- **Purpose:** carries a vacuum gripper's cup, slides up when the cup lands on work, and connects the cup's air to two hoses.
- **Datum:** the cup's seat, z = 0, up positive.
- **Cup:** a 9 mm hub with a 5.3 mm counterbore, 1.7 mm deep, for a 3.5x1 O-ring, then 6 mm of M5x0.8 thread. Hand-tightened; must be held with a spanner.
- **Hose barbs:** two, opposite each other, with M4x0.7 studs that reach 4.9 mm in; the first 0.4 mm is plain. Their washers are 7 mm across.
- **Spring:** 6.8 mm bore, 8 mm outside, 41 mm long as fitted. Its lower end sits no higher than z = 15.
- **Sleeve above the spring:** 16.5 mm long. Its bushes have a 5 mm bore and run from 2 to 16 mm above the spring's top.
- **Stop screw:** M3, 6 mm long with 1 mm of plain shank, seated level with the sleeve's top at 1.2 N·m.
- **Loads:** 100 N sideways at z = −5.7; 200 N pull; 50 N hose tug. Indoors.
- **Quantity:** 3,000 a year.

The side knock decides this piece. It acts 60.7 mm below the lower bush, and on a 4.96 mm rod that gives 6,070 / 12.0 = 507 MPa. Stainless 420, tempered to 32 HRC, yields at about 850 MPa and resists rust indoors. The rod is ground to run in the bushes with 0.04 mm of play.

Rod, collar, port block and stud are turned in one from 12 mm hexagon bar, so no joint can loosen and the bar gives the spanner flats. The block is 10.5 mm high, enough for the washers' height; sideways they overhang its flats by 0.3 mm. Its two M4 ports meet in the middle, where a 2 mm hole leads down through the stud. Each port starts with a 4.1 mm bore that clears the barb's plain shank.

A 6.5 mm collar, 4 mm high, centres the spring. A 0.5 mm radius eases the step from collar to rod. The stud's relief, 3.8 mm across and 1.7 mm long, doubles as the O-ring's groove. The top is tapped M3, with a 3.3 mm bore for the screw's shank.

The part in build123d (millimetres):

```python
"""Guide rod. Rod, spring collar, port block and the cup's stud in one, tempered to 32 HRC, the rod ground; z = 0 is the hexagon's underside, 1.5 above the cup's seat."""

import math
from typing import NamedTuple
from build123d import *

class Thread(NamedTuple):
    d: float
    pitch: float
    core_d: float

    @property
    def tap_drill(self):
        return round(self.d - self.pitch, 1)

    @property
    def lead_in(self):
        return (self.d - self.core_d) / 2


M3 = Thread(3, 0.5, 2.3)
M4 = Thread(4, 0.7, 3.1)
M5 = Thread(5, 0.8, 3.8)
EDGE = 0.2  # broken edges
LEAD = 0.3  # lead-in on spigots, shaft ends and seats
DRILL_POINT = 118
NECK_D = 7.35
NECK_L = 1.5
CUP_STUD_L = 7.2  # 1.1 d of thread in the aluminium
AIR_D = 2
GLAND_W = 1.7  # 57 % full
BLOCK_AF = 12
BLOCK_CORNER_D = 13.6
BLOCK_H = 10.5
BLOCK_CHAMFER = 0.9
COLLAR_D = 6.5
COLLAR_H = 4
PORT_Z = 6.8
PORT_BORE = 4.1  # clears the barb's plain shank and the run-out of its thread
PORT_BORE_DEPTH = 0.9
SPRING_FITTED = 41
FLANGE_H = 2.5
MOUNT_L = 14  # M10x1, for a tapped bracket, or a 10.5 hole and the host's nut
BUSH_ID = 5  # stock 5x6x7 plain bearings
ROD_PLAY = 0.04
ROD_ROOT_R = 0.5  # where the rod stands on the collar
ROD_BORE = 3.3  # clears the screw's plain shank and the run-out of its thread
ROD_BORE_DEPTH = 1.5
ROD_MOUTH_D = 3.5
ROD_TAP_DEPTH = 7
ROD_DRILL_DEPTH = 8.5
COLLAR_TOP = BLOCK_H + COLLAR_H
SLEEVE_L = FLANGE_H + MOUNT_L
ROD_D = BUSH_ID - ROD_PLAY
ROD_TOP = BLOCK_H + SPRING_FITTED + SLEEVE_L


def stud_tip(thread, z):
    """Half outline (r, z) of the chamfered tip of a stud that points down and ends at z."""
    return [(0, z), (thread.core_d / 2, z), (thread.d / 2, z + thread.lead_in)]


def corners_at(sketch, *points):
    """The sketch's vertices at these (r, z) places."""
    return [v for v in sketch.vertices() if any(math.dist((v.X, v.Y), p) < 1e-4 for p in points)]


def hexagon_piece(across_flats, outline, root=None, root_r=0):
    """A piece turned from hexagon bar, with two flats facing along y; root is a corner of the outline that takes a fillet."""
    heights = [z for _, z in outline]
    with BuildPart() as piece:
        with BuildSketch(Plane.XY.offset(min(heights))):
            RegularPolygon(across_flats / 2, 6, major_radius=False)
        extrude(amount=max(heights) - min(heights))
        with BuildSketch(Plane.XZ) as turned:
            Polygon(*outline, align=None)
            if root:
                fillet(corners_at(turned, root), root_r)
        revolve(mode=Mode.INTERSECT)
    return piece.part


corner, collar, neck, rod, c = BLOCK_CORNER_D / 2, COLLAR_D / 2, NECK_D / 2, ROD_D / 2, BLOCK_CHAMFER
gland, drill, floor = -NECK_L - GLAND_W, M3.tap_drill / 2, ROD_TOP - ROD_DRILL_DEPTH
outline = [*stud_tip(M5, -NECK_L - CUP_STUD_L), (M5.d / 2, gland), (M5.core_d / 2, gland), (M5.core_d / 2, -NECK_L), (neck, -NECK_L),
           (neck, 0), (corner - c, 0), (corner, c), (corner, BLOCK_H - c), (corner - c, BLOCK_H),
           (collar, BLOCK_H), (collar, COLLAR_TOP - EDGE), (collar - EDGE, COLLAR_TOP), (rod, COLLAR_TOP),
           (rod, ROD_TOP - LEAD), (rod - LEAD, ROD_TOP), (drill, ROD_TOP), (drill, floor),
           (0, floor - drill / math.tan(math.radians(DRILL_POINT / 2)))]
with BuildPart() as stem:
    add(hexagon_piece(BLOCK_AF, outline, (rod, COLLAR_TOP), ROD_ROOT_R))
    with Locations((0, 0, PORT_Z)):  # the air hole, from the ports down through the stud
        Cylinder(AIR_D / 2, PORT_Z + NECK_L + CUP_STUD_L, align=(Align.CENTER, Align.CENTER, Align.MAX), mode=Mode.SUBTRACT)
    for side in (1, -1):  # M4 ports for the barbs
        with Locations(Plane((0, side * BLOCK_AF / 2, PORT_Z), z_dir=(0, side, 0))):
            CounterBoreHole(M4.d / 2, PORT_BORE / 2, PORT_BORE_DEPTH, BLOCK_AF / 2)
    with Locations((0, 0, ROD_TOP)):  # M3 for the stop screw
        Hole(M3.d / 2, ROD_TAP_DEPTH)
        CounterSinkHole(ROD_BORE / 2, ROD_MOUTH_D / 2, ROD_BORE_DEPTH, 90)

result = stem.part
```
